When a grease pump's reservoir runs empty, this spring swings a level flap outward on its pivot. Grease folds the flap back against it by 50°.
- Space: round an arbor of 10 mm at most, in a gap 5 mm high between a steel plate and the flap.
- Fixed end: a 3 mm hole in the 3 mm plate, centred 10.4 from the pivot. Nothing may project below the plate.
- Moving end: a 4 mm peg on the flap, 13 from the pivot. With the flap out, the hole lies 113° clockwise of the peg, seen from above. Folding moves the peg counter-clockwise.
- Torque: at least 10 N mm with the flap out, where the spring is weakest.
- It lies in grease for life. 4,000 a year.

The flap turns, so a torsion spring round its pivot acts directly and fits the 5 mm gap. As fitted, with the flap out, five turns of 0.6 mm wire at 0.75 pitch are 4.35 mm high. The mean diameter is 12, so the coil is 11.4 inside and still clears the arbor when folding tightens it.

The rate is 190,000 × 0.6⁴ / (64 × 12 × 5) = 6.4 N mm per radian. Fitting winds the spring up by 130°, which gives about 14.5 N mm with the flap out and 20 when folded. The wire then sees about 950 MPa, which hard-drawn 301 bears.

The program draws the spring as wound, not as fitted. Wound to its fitted shape it would give no torque with the flap out, against the 10 N mm needed. So the upper leg stands 130° further clockwise, seen from above: 4.64 turns of 12.9 mean diameter at 0.81 pitch, which fitting closes to the five turns of 12 at the same height.

The lower leg runs out and turns down into the plate's hole, ending inside the plate's thickness. The upper leg is a straight 12 mm that simply lies against the peg, so nothing needs hooking. It must be held wound up, a little past the 130°, while the flap drops on, and is then let go against the peg.

The part in CadQuery (millimetres):

```python
"""Flap spring, drawn as wound. The coil's sizes are those it closes to when fitted, with the flap out."""

import cadquery as cq

COIL_R, COIL_WIRE, COIL_PITCH, COIL_TURNS, COIL_LEGS, COIL_TIP, COIL_BEND = 6, 0.6, 0.75, 5, (8, 12), 2, 1.2
WIND_UP = 130  # degrees, from as wound to as fitted

free_turns = COIL_TURNS - WIND_UP / 360
free_r = COIL_R * COIL_TURNS / free_turns  # the same length of wire
height = COIL_PITCH * COIL_TURNS
turns = cq.Wire.makeHelix(height / free_turns, height, free_r)
tip = (free_r, -COIL_LEGS[0] - COIL_BEND, -COIL_TIP - COIL_BEND)

bent_leg = (
    cq.Workplane("YZ", origin=(free_r, 0, 0))
    .moveTo(tip[1], tip[2])
    .lineTo(tip[1], -COIL_BEND)
    .tangentArcPoint((COIL_BEND, COIL_BEND))
    .lineTo(0, 0)
    .wire()
    .val()
)
straight_leg = cq.Edge.makeLine(
    cq.Vector(free_r, 0, height), cq.Vector(free_r, COIL_LEGS[1], height)
).rotate(cq.Vector(0, 0, 0), cq.Vector(0, 0, 1), -WIND_UP)  # clockwise from above
path = cq.Wire.assembleEdges(bent_leg.Edges() + turns.Edges() + [straight_leg])

spring = (
    cq.Workplane("XY", origin=tip)
    .circle(COIL_WIRE / 2)
    .sweep(path, transition="transformed")
)

result = spring
```
